- Light-tight cover over a toy microscope's mirror. It joins eyepiece tube, turret and arm.
- Datum: optical axis x = 0, arm's screw axis z = 0; x toward the viewer.
- Arm: fork 52.6 mm wide inside, back wall at x = -38.5. On each side a 2.6 mm tapping screw at x = -6.5 reaches 6.5 mm in, and a 6.4 mm peg at x = -20.5, z = -1.2 reaches 5 mm in, the last 0.5 mm tapered.
- Eyepiece tube: axis crosses the optical axis at z = 19 and leans 57° forward. Its shoulder is 5.5 mm along; below it a 25.24 mm spigot, 2.5 mm long, with a 2.4 mm key that stands 0.6 mm out on its lower side, toward the viewer.
- Turret seat: oval plate 52.5 x 49.2 x 2 mm, sloping 20° down toward the viewer, its upper face 2 mm above a plane through x = -9.1, z = -14. The oval is centred on x = -11.5.
- Load: 20 N at the eyepiece's end, 89 mm from the screws.
- 100,000 a year.

A closed dome of ABS with 2 mm walls keeps out stray light and is stiff for its weight. It is cut off along the turret's 20° slope and moulded with its parting there, so the rebate for the seat opens straight. The top is cut square to the eyepiece, with a 25.4 mm socket and a keyway, so the tube can only go in one way round.

Two screws alone would let the head nod. The pegs, 14 mm behind them, stop that: 20 x 89/14 = 127 N, or 64 N a side. On a 2 mm wall that is 64/(6.4 x 2) = 5 MPa. The holes are 6.55 mm at the mouth, because play here moves the objectives.

The dome is curved, so a flat 7 mm pad at each screw meets the fork. Behind it a boss with a 2.1 mm hole, which runs right through, 6.8 mm from the pad's face, takes the thread.

The model, in CadQuery:

```python
"""Head. The origin is the arm's hinge, with u along x and v along z; the brief's datum lies at u = 72.5, v = 97.5."""

from math import radians, tan
import cadquery as cq

WALL = 2
DRAFT = 0.5
PLAY = 0.16
PILOT = 2.1
AXIS = 72.5
FORK_HALF = 26.3
HEAD_SCREW = (66, 97.5)
HEAD_PEG, HEAD_PEG_D = (52, 96.3), 6.4  # keys the head against turning
HEAD_PLAY = 0.15
HEAD_ROWS = [(72, 34.5, 87.4, 26.2), (84, 34.7, 87.2, 26.05), (96, 34.9, 87, 25.8), (107, 35.6, 86.8, 25.1),
             (117, 38.2, 86.6, 23.2), (126, 44.5, 86.4, 19.4), (133, 54.5, 86.2, 13.8), (139, 68, 86, 6)]  # v, rear u, front u, half width
MIRROR_V = 116.5
LEAN = 57
TOP_FACE = 5.5
SOCKET_D = 25.4
KEY_W = 2.4
COLLAR_V = 69
SPLAY = 20
OBJECTIVE_R = 13.5
SEAM = 10.5
REBATE_U = 61
REBATE = (25.1, 24.7)
TURRET = cq.Plane(cq.Location((AXIS, 0, COLLAR_V), (0, SPLAY, 0)) * cq.Location((-OBJECTIVE_R, 0, SEAM)))
EYE = cq.Plane(cq.Location((AXIS, 0, MIRROR_V), (0, LEAN, 0)))


def beneath(plane, height=0):
    """A large block that fills the space under a plane raised by height."""
    return cq.Workplane(plane).workplane(offset=height).rect(200, 200).extrude(-100)


def pin(at, d, side):
    """A round pin at (u, v), d across at the fork, that narrows inward by its draft."""
    length = FORK_HALF - 19
    return cq.Solid.makeCone(d / 2, d / 2 - length * tan(radians(DRAFT)), length,
                             cq.Vector(at[0], side * FORK_HALF, at[1]), cq.Vector(0, -side, 0))


def head_body(inset=0):
    """The head's dome under its slanted top face, less inset all round."""
    rows = []
    for v, rear, front, half in HEAD_ROWS:
        steep = max(0, v - 110) / 20  # the roof lies flatter toward the top
        row = cq.Workplane("XY", origin=((rear + front) / 2, 0, v - inset * steep * 0.7))
        rows.append(row.ellipse((front - rear) / 2 - inset, half - inset).val())
    dome = cq.Workplane(obj=cq.Solid.makeLoft(rows)).intersect(beneath(EYE, TOP_FACE - inset))
    if not inset:
        dome = dome.faces(cq.selectors.DirectionMinMaxSelector(EYE.zDir)).edges().fillet(1.2)
    return dome


part = head_body().cut(head_body(WALL)).cut(beneath(TURRET))

# rebate for the turret seat
rebate = cq.Workplane("XY", origin=(REBATE_U, 0, 70)).ellipse(*REBATE).extrude(30)
part = part.cut(rebate.intersect(beneath(TURRET, WALL)))

# screw bosses
boss_v, boss_top = HEAD_SCREW[1] - 3, 125
grown = (boss_top - boss_v) * tan(radians(DRAFT))
bosses = (
    cq.Workplane(cq.Plane(origin=(HEAD_SCREW[0], 0, boss_top), xDir=(1, 0, 0), normal=(0, 0, -1)))
    .pushPoints([(0, -23), (0, 23)])
    .rect(5.2 + 2 * grown, 7 + 2 * grown)
    .extrude(boss_top - boss_v, taper=DRAFT)
)
part = part.union(bosses.intersect(head_body(WALL / 2)))

# eye socket and its key
socket = cq.Workplane(EYE).workplane(offset=TOP_FACE - WALL - 0.1)
part = part.cut(socket.circle(SOCKET_D / 2).extrude(WALL + 0.1))
key = cq.Workplane(EYE).workplane(offset=TOP_FACE - WALL - 0.1).center(SOCKET_D / 2, 0)
part = part.cut(key.rect(1.4, KEY_W + PLAY).extrude(WALL + 0.1))

for side in (1, -1):
    pad = cq.Workplane("XZ", origin=(HEAD_SCREW[0], side * FORK_HALF, HEAD_SCREW[1]))
    part = part.union(pad.circle(7 / 2).extrude(side * 2.2))
    part = part.cut(pin(HEAD_SCREW, PILOT, side))
    part = part.cut(pin(HEAD_PEG, HEAD_PEG_D + HEAD_PLAY, side))

result = part
```
